Front housing of a two-handed controller for an inspection crawler; 1,000 a year, used outdoors.

Datum: middle of the front face; x right, y up, depth behind the face, in mm.
- Screen: 120.7 x 75.8 x 3.2, centred at y -1.5; picture 108 x 64.8, centred at y 0.5.
- Circuit board: front at depth 13.7, 161 wide, y -41 to 38, notched for the cable socket from x -11 to 28, down to y 23; screws M2.5 at x ±74.5, y ±33, which also hold the back cover.
- Thumb sticks: x ±70, y 11; stem 4, pivot at depth 7.4, swing 25° each way; the cap's neck round the stem is 6.3 across and ends 0.5 in front of the face.
- Keys: 7.6 x 9, at x ±65.2 and ±74.8, y -11 and -24.
- Slide switch: knob 3.6 square, travel 3.6, at x -64.5, y 32.5.
- Two 2.8 light pipes: x -74.8 and -65.2, y -1.5.
- USB-C socket: bottom edge, x -46, mouth at y -42.1, depth 12.1. The plug must go fully home.
- Cable socket M12: top edge, x 0, depth 12.6, with a nut 14 across flats that no spanner can reach.
- Back cover: 2 thick, inside the walls with 0.25 of play and flush with their rear edge; its gate, up to 0.5 proud, is on its top edge at x -42.

So many openings and seats in one thin shell call for a moulding. ABS takes drops and keeps its size. Screen and sticks set the outline at 168 x 85 mm and 23 mm deep, with 2 mm walls and R13 corners for the palms.

The screen's opening clears the picture by 0.5 mm all round and is bevelled, so with the panel centred the edge hides nothing up to 32° from straight on; at 45° it covers 0.3 mm of the picture. Short ribs locate the panel with 0.3 mm of play.

At full swing the neck of a stick's cap reaches 6.9 mm from the stick's centre at the face, so the holes are 14.6 mm wide, which leaves it 0.4 mm. Four posts stop the board at its depth, and their screws pass from the front into the back cover.

The USB socket's mouth has to lie just behind the outside. I thin the wall to 1.2 mm there, from inside.

For the nut that no spanner reaches, a half hexagon is moulded at the top edge. It holds the nut while the socket is screwed in.

The model, in build123d:

```python
"""Handset shell. z = 0 is its front face, and depths behind it are negative."""

from functools import cache
from math import radians, tan
from build123d import *

DRAFT, FINE_DRAFT = 1, 0.5
GATE_ROOM = 0.7  # beside a gate, whose vestige stands up to 0.5 proud
PANEL_HOLE = 12.1
PANEL_NUT_T = 2.2
PANEL_NUT_FLATS = 14
CASE_W, CASE_H, CASE_T, CASE_R, CASE_WALL, CASE_SCREWS = 168, 85, 23, 13, 2, (149, 66)
VIEW_W, VIEW_H, VIEW_Y, VIEW_MARGIN, BEZEL_BEVEL = 108, 64.8, 0.5, 0.5, 1.2  # the active area of a 5 inch TFT, 800 x 480
SCREEN_W = 120.7
SCREEN_H = 75.8
SCREEN_Y = VIEW_Y - 2
SCREEN_PLAY = 0.3
STICK_X = 70
STICK_Y = 11
STICK_HOLE = 14.6
STICK_BODY_H = 11.2
KEY_W = 7.6
KEY_H = 9
KEY_R = 2
KEY_PITCH = (9.6, 13)
KEY_Y = -17.5
KEYS = [(s * STICK_X + i * KEY_PITCH[0] / 2, KEY_Y + j * KEY_PITCH[1] / 2) for s in (-1, 1) for j in (1, -1) for i in (-1, 1)]
SLIDER_AT = (-64.5, 32.5)
SLIDER_WINDOW = (9, 7)
MARKS = [(x, -1.5) for x, _ in KEYS[:2]]
MARK_D = 5
MARK_DEPTH = 0.4
LIGHT_PIPE_D = 3
DECK_TOP = -CASE_WALL - STICK_BODY_H - 0.5  # the handset's board
USB_X = -46
USB_W = 8.9
USB_H = 3.2
USB_BAY_W = 15
USB_WALL = 1.2
LEAD_SOCKET_Z = -12.6
BACK_PLAY, BACK_GATE_X, BACK_GATE_W = 0.25, -CASE_W / 4, 5


def lean(height, angle=DRAFT):
    return height * tan(radians(angle))


def grid(width, height):
    return [(i * width / 2, j * height / 2) for j in (-1, 1) for i in (-1, 1)]


def outline(corners, inset=0):
    """A polygon through (x, y) or (x, y, corner radius), moved in by inset."""
    points = [c[:2] for c in corners]
    area = sum(a[0] * b[1] - a[1] * b[0] for a, b in zip(points, points[1:] + points[:1]))
    with BuildSketch() as sketch:
        Polygon(*(points if area > 0 else points[::-1]), align=None)
        for x, y, radius in (c for c in corners if len(c) > 2):
            fillet(sketch.vertices().sort_by_distance((x, y, 0))[0], radius)
        if inset:
            offset(amount=-inset)
    return sketch.sketch


def oblong(width, height, radius=0, at=(0, 0), angle=0):
    with BuildSketch() as sketch:
        with Locations(at):
            RectangleRounded(width, height, radius, angle) if radius else Rectangle(width, height, angle)
    return sketch.sketch


def hexagon(across_flats):
    with BuildSketch() as sketch:
        RegularPolygon(across_flats / 2, 6, major_radius=False)
    return sketch.sketch


def prism(sketch, start, end, angle=0, edge=0):
    """The sketch from height start to end, narrowing by the draft angle, with the edge at its end rounded."""
    way = 1 if end > start else -1
    with BuildPart() as body:
        extrude(Pos(0, 0, start) * sketch, amount=end - start, dir=(0, 0, 1))
        if angle:
            draft([f for f in body.faces() if abs(f.normal_at().Z) < 0.01], Plane((0, 0, start), z_dir=(0, 0, way)), angle)
        if edge:
            fillet(body.faces().sort_by(Axis.Z)[-1 if way > 0 else 0].edges(), edge)
    return body.part


def turned(profile, at=(0, 0)):
    """The profile (radius, height) or (radius, height, corner radius), turned about an upright axis."""
    with BuildPart() as body:
        revolve(Plane.XZ * outline(profile), Axis.Z)
    return Pos(*at) * body.part


def post(diameter, start, end, at=(0, 0), angle=0):
    """A round boss or hole that narrows from start to end by the draft angle."""
    return turned([(0, start), (diameter / 2, start), (diameter / 2 - lean(abs(end - start), angle), end), (0, end)], at)


def countersink(head, hole, top, depth, at=(0, 0)):
    return turned([(0, top), (head / 2, top), (hole / 2, top - (head - hole) / 2), (hole / 2, top - depth), (0, top - depth)], at)


def facing(at, way, up=(0, 0, 1)):
    """A place whose z points along way, and whose y points up."""
    return Location(Plane(origin=at, z_dir=way, x_dir=Vector(up).cross(Vector(way))))


LEAD_SOCKET = facing((0, CASE_H / 2 - lean(CASE_T + LEAD_SOCKET_Z), LEAD_SOCKET_Z), (0, 1, lean(1)))


def usb_slot():
    return facing((USB_X, -CASE_H / 2, DECK_TOP + USB_H / 2), (0, -1, 0)) * prism(oblong(USB_W + 0.6, USB_H + 0.6, 1.8), 1, -CASE_WALL - 1)


def usb_bay(play=0):
    """Round the receptacle the wall is thinned from inside, and a tongue of the back closes the gap."""
    return oblong(USB_BAY_W - 2 * play, 6, 0.8, (USB_X, USB_WALL + play + 3 - CASE_H / 2))


def screen_opening():
    """It clears the active area all round, and is bevelled at the face."""
    edge = lambda out: oblong(VIEW_W + 2 * out, VIEW_H + 2 * out, out, (0, VIEW_Y))
    with BuildPart() as opening:
        loft([edge(VIEW_MARGIN + BEZEL_BEVEL), Pos(0, 0, -BEZEL_BEVEL) * edge(VIEW_MARGIN)], ruled=True)
        add(prism(edge(VIEW_MARGIN), -BEZEL_BEVEL, -CASE_WALL))
    return opening.part


def nut_cradle():
    """Half a hexagon holds the socket's nut with its flats along the screen and the back; the socket is screwed into it by its keyway."""
    near, far = CASE_H / 2 - CASE_WALL - PANEL_NUT_T - 0.5, CASE_H / 2 - 1
    with BuildPart() as cradle:
        add(prism(oblong(PANEL_NUT_FLATS + 7, far - near, at=(0, (near + far) / 2)), -CASE_WALL, LEAD_SOCKET_Z + 0.6, DRAFT))
        add(LEAD_SOCKET * prism(hexagon(PANEL_NUT_FLATS + 0.3), 0, -3 * CASE_WALL), mode=Mode.SUBTRACT)
    return cradle.part


@cache
def make_handset_shell(drilled=True):
    t = CASE_WALL
    with BuildPart() as shell:
        add(prism(oblong(CASE_W, CASE_H, CASE_R), -CASE_T, 0, DRAFT, 2.5))
        add(prism(oblong(CASE_W - 2 * t, CASE_H - 2 * t, CASE_R - t), -CASE_T, -t, DRAFT, 0.5), mode=Mode.SUBTRACT)
        add([post(6.4, -t, DECK_TOP, at, DRAFT) for at in grid(*CASE_SCREWS)])
        ribs = [oblong(1.2, 5, at=(k * (SCREEN_W / 2 + SCREEN_PLAY + 0.6), y)) for k in (-1, 1) for y in (23.5, -35)]
        ribs += [oblong(5, 1.2, at=(k * VIEW_W / 3, SCREEN_Y + SCREEN_H / 2 + SCREEN_PLAY + 0.6)) for k in (-1, 1)]
        add([prism(rib, -t, -t - 2.5, DRAFT) for rib in ribs])  # they locate the screen
        add(screen_opening(), mode=Mode.SUBTRACT)
        add([post(STICK_HOLE, 0, -t, (k * STICK_X, STICK_Y), DRAFT) for k in (-1, 1)], mode=Mode.SUBTRACT)
        add([prism(oblong(KEY_W + 0.5, KEY_H + 0.5, KEY_R + 0.25, at), 0, -t) for at in KEYS], mode=Mode.SUBTRACT)
        add(prism(oblong(*SLIDER_WINDOW, 0.6, SLIDER_AT), 0, -t, DRAFT), mode=Mode.SUBTRACT)
        add([post(MARK_D, 0, -MARK_DEPTH, at, 20) for at in MARKS] + [post(LIGHT_PIPE_D, 0, -t, at) for at in MARKS], mode=Mode.SUBTRACT)
        add([hole for at in grid(*CASE_SCREWS) for hole in (countersink(5.6, 2.9, 0, t, at), post(3.15, DECK_TOP, 0, at, FINE_DRAFT))], mode=Mode.SUBTRACT)
        add([usb_slot(), prism(usb_bay(), -CASE_T, DECK_TOP + USB_H + 1, DRAFT)], mode=Mode.SUBTRACT)
        add(prism(oblong(BACK_GATE_W + 4, 2 * t, 1, (BACK_GATE_X, CASE_H / 2 - 2 * t - BACK_PLAY + GATE_ROOM)), -CASE_T, t + 1 - CASE_T, DRAFT), mode=Mode.SUBTRACT)  # it clears the back's gate
        add(nut_cradle())
        if drilled:
            add(LEAD_SOCKET * post(PANEL_HOLE, 1, -t - 1), mode=Mode.SUBTRACT)
    return shell.part


result = make_handset_shell()
```
